This is the moving blade of a nail clipper, and it also helps to spring the clipper open. Measured back from the corners of the lower jaw's edge, its tail is joined flat on the lower jaw behind x = 60, located by a 2.5 mm pin at x = 64.5 and clear of two ribs that start at x = 75.1; a 4 mm post, square to the lower jaw, passes through it at x = 7.8, and the lower edge, 11.6 mm wide on a concave 20 mm radius, stands 2.1 mm above the joint face. At rest a 1.5 mm nail must pass between the edges, which must not strike tip to tip when they close; a lever presses on the outer face with 400 N about 15.5 mm behind the edge, which takes some 230 N, in wet use, between catcher walls 7.15 mm from the centreline at the front and 6.3 mm at x = 77.3, and 300,000 are needed yearly. At rest the spring of the two blades must hold the lever with 18 N.

The blade has to flex and hold an edge, so it is 1.7 mm 420 stainless strip, blanked, formed and hardened to 50 HRC. Its root sees (400 × 44.4 − 230 × 60) / 6.1 ≈ 650 MPa under the hard press, under half of yield.

An 8.1° bend, 60 mm behind the edge, opens the jaws, and the lever holds it down to 6.2°. With a lip 2.1 mm high turned down at 35°, that leaves 2.2 mm between the edges at mid-width. A blade bent to just 6.2° would only touch the lever, with none of the 18 N. The further 1.9° is 1.7 mm at the post, or 0.87 mm for each of two blades of the same strip, which takes 3 × 200,000 × 5.2 × 0.87 / 52.2³ ≈ 19 N. The model below shows the blade free, with the 8.1° bend.

The 6.2° tilt under the lever also sets the post's hole. At the outer face its centre lies about 0.4 mm behind the post's, so a 4.3 mm hole would foul the post's front; 5.2 mm clears it by 0.2 mm. Free, at 8.1°, the hole's edge laps the post's front by 0.1 mm, so the blades are squeezed together while the post goes in. The pilot hole is 64.6 mm from the edge instead of 64.5, which carries this edge just past the lower one. The tail ends 0.4 mm short of the ribs, and the sides taper with the catcher's walls.

CAD program (OpenSCAD, mm):

```openscad
// Upper jaw, drawn upside down; x runs back from the corners of its own edge.

$fn = 96;

STRIP = 1.7;
UPPER_L = 74.4;
KINK_X = 60;
TAIL_R = 5;
// a pin through both tails and two cheeks at the shoulders line the jaws up for welding and grinding
PILOT_X = 64.5;
PILOT_D = 2.5;
JAW_W = 13.8;
EDGE_W = 11.6;
SHOULDER_X = 4.8;
EDGE_R = 20;  // the edge is concave in plan, and the knee of the lip follows the same curve
LIP_H = 2.1;
LIP_ANGLE = 35;
WEDGE = 37;
BEND_R = 1.5 * STRIP;
// the blade sits under the lever at SPREAD, and is bent PRELOAD further open
SPREAD = 6.2;
PRELOAD = 1.9;
OFFSET = 0.1;  // the upper edge passes ahead of the lower one; it lies that much further from its pilot hole
UPPER_HOLE = 5.2;
POST_X = 7.8;
POST_D = 4;
DRAFT = 0.55;  // case and jaws taper to the tail

function step(point, length, angle) = point + length * [cos(angle), sin(angle)];

function both_sides(points) = concat(
    [for (p = points) [p.x, -p.y]],
    [for (i = [len(points) - 1 : -1 : 0]) points[i]]
);

function jaw_half(x) = JAW_W / 2 - (x - SHOULDER_X) * tan(DRAFT);

EDGE_AXIS_X = -sqrt(pow(EDGE_R, 2) - pow(EDGE_W, 2) / 4);

// The arc that rounds a corner, from the side of one neighbour to the other.
function rounded(before, corner, after, r) =
    let (
        u = (before - corner) / norm(before - corner),
        v = (after - corner) / norm(after - corner),
        half = acos(u * v) / 2,
        centre = corner + (u + v) / norm(u + v) * r / sin(half),
        from = corner + u * r / tan(half) - centre,
        to = corner + v * r / tan(half) - centre,
        sweep = 180 - 2 * half,
        n = ceil($fn * sweep / 360)
    )
    [for (i = [0 : n])
        centre + (from * sin(sweep * (1 - i / n)) + to * sin(sweep * i / n)) / sin(sweep)];

// The points (x, y) of one side of a jaw, from a point ahead of the edge to the rounded tail.
function jaw_outline(ahead, length) =
    let (shoulder = [SHOULDER_X, JAW_W / 2])
    [
        [-ahead, EDGE_W / 2 - ahead * (JAW_W - EDGE_W) / 2 / SHOULDER_X],
        shoulder,
        each rounded(shoulder, [length, jaw_half(length)], [length, 0], TAIL_R)
    ];

// A closed profile with the two corners of its bend rounded.
function bent_profile(points, inner, inner_r, outer, outer_r) =
    let (n = len(points))
    [for (i = [0 : n - 1])
        let (p = points[i], before = points[(i + n - 1) % n], after = points[(i + 1) % n])
        each p == inner ? rounded(before, p, after, inner_r)
            : p == outer ? rounded(before, p, after, outer_r)
            : [p]];

// A jaw before it is trimmed: inner face on z = 0, lip up, tail bent down by spread.
module formed_strip(spread) {
    edge = [EDGE_R, LIP_H];
    heel = step(edge, STRIP / sin(WEDGE), -LIP_ANGLE - WEDGE);
    knee_in = [EDGE_R + LIP_H / tan(LIP_ANGLE), 0];
    knee_out = [knee_in.x - STRIP * tan(LIP_ANGLE / 2), -STRIP];
    kink_in = [KINK_X, 0];
    kink_out = [KINK_X - STRIP * tan(spread / 2), -STRIP];
    back = EDGE_R + POST_X + POST_D;

    lip_profile = bent_profile(
        [edge, heel, knee_out, [back, -STRIP], [back, 0], knee_in],
        knee_in, BEND_R, knee_out, BEND_R + STRIP
    );
    translate([EDGE_AXIS_X, 0, 0])
        rotate([0, 0, -90])
            rotate_extrude(angle = 180, $fn = 360)
                polygon(lip_profile);

    leaf_profile = bent_profile(
        [
            [POST_X, 0], [POST_X, -STRIP], kink_out,
            step(kink_out, KINK_X, -spread), step(kink_in, KINK_X, -spread), kink_in
        ],
        kink_out, BEND_R, kink_in, BEND_R + STRIP
    );
    rotate([90, 0, 0])
        linear_extrude(2 * JAW_W, center = true)
            polygon(leaf_profile);
}

length = UPPER_L;
spread = SPREAD + PRELOAD;
hole = UPPER_HOLE;
pilot_x = PILOT_X + OFFSET;

module outline() {
    linear_extrude(2 * JAW_W, center = true)
        polygon(both_sides(jaw_outline(STRIP, length)));
}

module post_hole() {
    translate([POST_X, 0, 0])
        cylinder(h = 2 * JAW_W, d = hole, center = true);
}

// the pilot hole is square to the bent tail
pilot = step([KINK_X, 0], pilot_x - KINK_X, -spread);

module pilot_hole() {
    translate([pilot.x, 0, pilot.y])
        rotate([0, spread, 0])
            cylinder(h = 2 * JAW_W, d = PILOT_D, center = true);
}

difference() {
    intersection() {
        formed_strip(spread);
        outline();
    }
    post_hole();
    pilot_hole();
}
```
